Warm air leaves a drone's body through slits in its side wall. Dust must not drift in the same way when the aircraft stands on site.
- Five slanted slits lie within an area 40.8 mm long and 8 mm high. The datum is the centre of that area, on the wall's flat inner face.
- A ribbon cable passes inside the wall and leaves 0.9 mm of depth.
- A ledge begins 8 mm below the datum. The nearest other opening begins 27.8 mm forward of it.
- Air from a small 30 mm blower must still get out.
- Dry air, −10 to 40 °C; no mechanical load.
- One on each side of the aircraft: 30,000 a year.

Only a thin, open sheet fits in 0.9 mm and still passes air, so I use a woven mesh 0.6 mm thick. It leaves 0.3 mm to the ribbon cable.

One rectangle covers all five slits. At 45 × 11 mm it overlaps the vent area by 2.1 mm at each end and 1.5 mm above and below. That border takes the adhesive and keeps glue off the open mesh. The lower edge ends 2.5 mm above the ledge.

The corners are rounded to 2 mm, so they are less likely to lift or fray. The outline is symmetrical, so the same piece fits either side and either way up. A steel-rule die cuts it in one stroke, with no further work.

CAD program (OpenSCAD, mm):

```openscad
// Upper filter.

$fn = 96;

filter_t = 0.6;
upper_filter = [45, 11];
corner_r = 2;

module oblong(size, radius) {
    offset(r = radius)
        square([size[0] - 2 * radius, size[1] - 2 * radius], center = true);
}

linear_extrude(height = filter_t)
    oblong(upper_filter, corner_r);
```
